- Spur gear that passes drive to and from a crawler's wheel axles and drive shafts; 600 a year.
- Meshes with 40-tooth gears of module 1.5, 10 mm wide, at 52.5 mm centre distance.
- Sits on a 15 mm shaft with a 5 x 5 x 16 parallel key, sunk 3 mm into the shaft.
- Along the shaft it fills 21 mm between a circlip, at the toothed end, and a ball bearing's inner ring. The smallest such bearing is 15 x 28 x 7. On the wheel axles, the 9.5 mm next to the bearing turn inside a fixed bore of 26 mm.
- Torque: 7.5 N m rated, 15 N m peak, both ways, at 48 rpm.
- Greased chamber, closed against water.

The centre distance asks for 2 × 52.5/1.5 − 40 = 30 teeth. At 15 N m the tooth force is 15/0.0225 = 667 N; over 10 mm of face that is about 667 / (10 × 1.5 × 0.36) = 124 MPa at the root. The load is modest, but it reverses and the gear runs slowly in grease, so wear decides: 16MnCr5, hobbed, case-hardened, then ground in the bore.

A 24 mm hub fills the rest of the 21 mm, so no loose spacer is needed. It clears the 26 mm bore by 1 mm all round. Its last millimetre steps down to 22.5 mm, to stay off the bearing's outer ring. The keyway is broached through the full length. The key presses with 2,000 N on 2 × 11 mm, or 91 MPa, and 2.2 mm of the 24 mm hub remains above the keyway.

The model, in FreeCAD:

```python
"""Axle gear."""

import math

import FreeCAD as App
import Part
from FreeCAD import Vector


def sin(angle):
    return math.sin(math.radians(angle))


def cos(angle):
    return math.cos(math.radians(angle))


def polar(radius, angle):
    return Vector(radius * cos(angle), radius * sin(angle), 0)


EDGE = 0.4  # lead-in of shafts, seats and pin holes
MODULE = 1.5
AXLE_TEETH = 30
GEAR_W = 10
GEAR_HUB = 11
KEY_WIDTH, KEY_IN_HUB = 5, 2.3  # DIN 6885 A


def section(*corners):
    """Half a section through a round piece, as (radius, z)."""
    points = [Vector(r, 0, z) for r, z in corners]
    return Part.Face(Part.makePolygon(points + points[:1]))


def tooth_gap(module, count):
    """The gap that follows a tooth on +x: involute flanks, 20 degrees."""
    pitch, base = module * count / 2, module * count / 2 * cos(20)
    root, tip, middle = pitch - 1.25 * module, pitch + 1.25 * module, 180 / count

    def unwound(r):
        return math.sqrt((r / base) ** 2 - 1) - math.acos(base / r)

    def half(r):
        return middle - math.degrees((math.pi * module / 2 - backlash(module)) / (2 * pitch) + unwound(pitch) - unwound(max(r, base)))

    def at(r, s):
        return polar(r, middle + s * half(r))

    foot = max(root, base)
    right = [at(r, -1) for r in (foot, (foot + tip) / 2, tip)]
    left = [at(r, 1) for r in (tip, (foot + tip) / 2, foot)]
    floor = [left[-1]] + [at(root, s) for s in (1, -1) if foot > root] + [right[0]]
    edges = [
        Part.Arc(*right).toShape(),
        Part.LineSegment(right[-1], left[0]).toShape(),
        Part.Arc(*left).toShape(),
    ]
    edges += [Part.LineSegment(a, b).toShape() for a, b in zip(floor, floor[1:])]
    return Part.Face(Part.Wire(edges))


def backlash(module):
    return 0.08 * module


def tip_d(module, count):
    return module * (count + 2)


HUB_D = 15
tip_r = tip_d(MODULE, AXLE_TEETH) / 2
bore_r = HUB_D / 2
top = GEAR_W + GEAR_HUB

blank = section(
    (tip_r - EDGE, 0),
    (tip_r, EDGE),
    (tip_r, GEAR_W - EDGE),
    (tip_r - EDGE, GEAR_W),
    (24 / 2, GEAR_W),
    (24 / 2, top - 1),
    (22.5 / 2, top - 1),
    (22.5 / 2, top),
    (bore_r + EDGE, top),
    (bore_r, top - EDGE),
    (bore_r, EDGE),
    (bore_r + EDGE, 0),
)
# The seam of the round faces lies in a tooth gap and in the keyway
blank.rotate(Vector(0, 0, 0), Vector(0, 0, 1), 180 / AXLE_TEETH)
piece = blank.revolve(Vector(0, 0, 0), Vector(0, 0, 1), 360)

gap = tooth_gap(MODULE, AXLE_TEETH).extrude(Vector(0, 0, GEAR_W))
gaps = [gap.rotated(Vector(0, 0, 0), Vector(0, 0, 1), 360 * k / AXLE_TEETH) for k in range(AXLE_TEETH)]
piece = piece.cut(gaps)

keyway = Part.makeBox(bore_r + KEY_IN_HUB, KEY_WIDTH, top, Vector(0, -KEY_WIDTH / 2, 0))
piece = piece.cut(keyway)

result = piece
Part.show(result)
```
